- Grips the short side of a microplate. Two pads on each of two fingers lift a plate of up to 200 g.
- Distances are from the finger's inner face, in mm.
- Gripping, the finger always stops at the same place. The plate's side is then 2.25 to 3.25 away, because plates differ in length.
- Over that range each pad should press with about 2.5 to 12.5 N. Above about 9 N a pad, the grip motor may stall.
- Open, the finger passes the plate's wider base, which is 4.1 away. The pad must not touch it.
- The finger is 7 high and 5 thick, with a 3 mm hole through it for each pad. Its outer face passes a wall with 1 mm to spare, so nothing may stand out there.
- Wiped with 70% ethanol.
- 800 a year.

Since the finger stops at a fixed place, the pad itself has to make up for 1 mm of difference between plates, and so it is a spring of rubber. It stands 3.5 mm high. That gives 0.25 to 1.25 mm of squeeze and still clears the plate's base by 0.6 mm.

The force range asks for about 10 N/mm. A cone from 6 mm down to 3 mm gives that with a polyurethane of about 2.5 MPa modulus: 2.5 x π x 3 x 1.5 / 3.5 = 10 N/mm, an estimate still to be tested. That holds for a small squeeze: on the shortest side-to-side distance the pad would press about 2.5 N. On the longest it loses over a third of its height, and rubber stiffens there. With a stress of E/3 x (1/λ² - λ), where λ is the share of its height that each slice keeps, it would press about 10 N at 0.75 mm of squeeze and 22 N at 1.25 mm. So with one stopping place for all plates, the pad as drawn exceeds 12.5 N by about 10 N on the longest, and may stall the motor even on middling ones. A softer rubber would press too little on the shortest. A solid pad can't cure this within the brief. Even a spring that doesn't stiffen, with 2.5 N at 0.25 mm, would reach 12.5 N at 1.25 mm and so pass the motor's 9 N. A straight pad 3.9 mm high, only 0.2 mm from the plate's base, would by the same stress formula still rise from 2.5 to 10 N.

The choice is therefore the lead engineer's, because the brief fixes the stopping place. I propose that the controller stop the finger 3 mm from the side of each type of plate, with the pad unchanged. That gives 0.5 mm of squeeze and about 6 N a pad; 9 N is reached at about 0.7 mm. If the single stopping place stays, any plate whose side is then less than 2.8 mm away may stall the motor. Four pads at 2.5 N hold 200 g if friction is above 2 / 10 = 0.2, which rubber should exceed.

The 6 mm base leaves 0.5 mm to the finger's edges. A stud 4 mm long is glued into the hole and ends 1 mm inside the outer face. It tapers from 2.94 to 2.84 mm, so that it leaves the mould and has room for glue.

CAD program (FreeCAD, mm):

```python
"""Pad. A rubber point of about 10 N/mm, so that all four bear on any SBS plate."""

import FreeCAD as App
import Part
from FreeCAD import Vector

STUD = 3
PAD_H = 3.5

stud = Part.makeCone(STUD / 2 - 0.08, STUD / 2 - 0.03, 4, Vector(0, 0, -4))
point = Part.makeCone(3, 1.5, PAD_H)

result = stud.fuse(point).removeSplitter()
Part.show(result)
```
